- Grips one end of a cartridge fuse, stops it endwise and carries its current to a wire screw. Datum: fuse's middle, at the block's floor.
- Fuse: axis 11.5 mm up; cap 10.3 mm in diameter, from x = 9.5 to 19 mm; overall length up to 38.9 mm. It is pushed in from above and pulled out with up to 30 N at each end.
- Floor screw: 2.9 mm at x = 15.2 mm. A separate wire spring backs the grip from outside.
- The block has a post 6.7 mm wide, 15.5 mm high, from x = 20.5 to 24.7 mm, then a seat 8 mm up with an M5 insert at x = 31.8 mm, between cheeks 13 mm apart.
- Current 6.25 A; wire screw 2.8 N m.
- Four a transformer: 80,000 a year.

Phosphor bronze, 0.61 mm and tinned, is springy and conducts well. One strip makes grip, stop and terminal, with no joint between them.

Two leaves follow the cap over 18° above and below its axis, then close to a 9.2 mm neck, so each gives about 0.55 mm as the cap passes. Lips flared at 22° lead it in. The leaves are drawn as they lie on the cap; the die sets them closer, so that they press. Their bends have a 1.25 mm inside radius, two thicknesses.

The tail rises to 18 mm as a stop at x = 19.8 mm. Two such clips leave 39.6 mm for a 38.9 mm fuse. It folds over the post, which backs it, and runs out on the seat with a 5.8 mm hole. The folded run, 6.7 x 0.61 mm, carries 1.5 A/mm².

The part in CadQuery (millimetres):

```python
"""Fuse clip. Its tail rises across the fuse's end as a stop, and folds over the block's buttress."""

from math import cos, radians, sin
import cadquery as cq

BAY = 19.05
WALL_H = 19.6
STAND_H = 8
FIX_X = 15.2
FIX_HOLE = 3.1
CLAMP_X = 31.8
PRESSER_W = 12.4
FUSE_D = 10.3
FUSE_Z = 11.5
CLIP_T, CLIP_R, CLIP_FLAT, HUG, FLARE, LIP = 0.61, 1.25, 0.65, 18, 22, 1.4
CLIP_FROM, STEP_FROM, STEP_TO = 9.5, 4.5, 7.5  # between these heights a leaf goes from its root's width to its lip's
PLAIN_LEAF = (17.4, 10, 20.4)
STOP_X, STOP_H, FOLD_R = 19.8, 18, 1.85
RISER_X, TAIL_END, TAIL_R, TAIL_HOLE = 24.7, 36, 1, 5.8
MID_R, FOLD, SEAT_R = CLIP_R + CLIP_T / 2, FOLD_R + CLIP_T / 2, (FUSE_D + CLIP_T) / 2
SPINE = (SEAT_R + MID_R) * cos(radians(HUG)) - CLIP_FLAT * sin(radians(HUG)) - 2 * MID_R
KNEE_Z = FUSE_Z - (SEAT_R + MID_R) * sin(radians(HUG)) - CLIP_FLAT * cos(radians(HUG))
LEAF_RUNS = [(SPINE, 90, CLIP_R), (KNEE_Z - CLIP_T - CLIP_R, -HUG, CLIP_R), (CLIP_FLAT, 2 * HUG, FUSE_D / 2),
             (CLIP_FLAT, -HUG - FLARE, CLIP_R), (LIP, 0, 0)]
STOP_RUNS = [(STOP_X - FOLD_R - CLIP_FROM, 90, FOLD_R), (STOP_H - CLIP_T - 2 * FOLD, -90, FOLD_R), (CLIP_FLAT, -90, FOLD_R),
             (STOP_H - STAND_H - CLIP_T - 2 * FOLD, 90, FOLD_R), (TAIL_END - STOP_X - CLIP_T / 2 - CLIP_FLAT - 3 * FOLD, 0, 0)]


def strip(plane, start, heading, runs, thickness):
    """The section of a bent strip, about its middle line."""
    x, y = start
    stations = [(x, y, radians(heading))]

    def advance(length, turn):
        # a chord's direction is halfway between the headings at its ends
        x, y, h = stations[-1]
        stations.append((x + length * cos(h + turn / 2), y + length * sin(h + turn / 2), h + turn))

    for flat, angle, radius in runs:
        advance(flat, 0)
        if angle:
            half = radians(angle) / 2
            chord = 2 * (radius + thickness / 2) * sin(abs(half) / 2)
            advance(chord, half)
            advance(chord, half)

    def side(offset):
        return [(x - offset * sin(h), y + offset * cos(h)) for x, y, h in stations]

    left, right = side(thickness / 2), side(-thickness / 2)[::-1]
    section = cq.Workplane(plane).moveTo(*right[-1])
    for points in (left, right):
        section = section.lineTo(*points[0]).lineTo(*points[1])
        for i in range(2, len(points), 3):  # each bend, and the flat after it
            section = section.threePointArc(points[i], points[i + 1]).lineTo(*points[i + 2])
    return section.close()


leaf = PLAIN_LEAF
leaf_runs = LEAF_RUNS
tail_runs = STOP_RUNS

root_to, lip_from, lip_to = leaf
leaf_outline = (
    cq.Workplane("XZ")
    .polyline([(CLIP_FROM, 0), (root_to, 0), (root_to, STEP_FROM), (lip_to, STEP_TO), (lip_to, WALL_H),
               (lip_from, WALL_H), (lip_from, STEP_TO), (CLIP_FROM, STEP_FROM)])
    .close()
    .extrude(BAY, both=True)
)
clip = (
    strip("YZ", (0, CLIP_T / 2), 0, leaf_runs, CLIP_T)
    .extrude(RISER_X)
    .intersect(leaf_outline)
    .mirror("XZ", union=True)
)
tail = strip("XZ", (CLIP_FROM, CLIP_T / 2), 0, tail_runs, CLIP_T).extrude(SPINE, both=True)
pad = (
    cq.Workplane("XY", origin=(CLAMP_X, 0, STAND_H))
    .rect(2 * (TAIL_END - CLAMP_X), PRESSER_W)
    .extrude(CLIP_T)
    .edges("|Z")
    .fillet(TAIL_R)
)
clip = clip.union(tail).union(pad)
clip = clip.cut(cq.Workplane("XY", origin=(FIX_X, 0, 0)).circle(FIX_HOLE / 2).extrude(CLIP_T))
clip = clip.cut(cq.Workplane("XY", origin=(CLAMP_X, 0, STAND_H)).circle(TAIL_HOLE / 2).extrude(CLIP_T))

result = clip
```
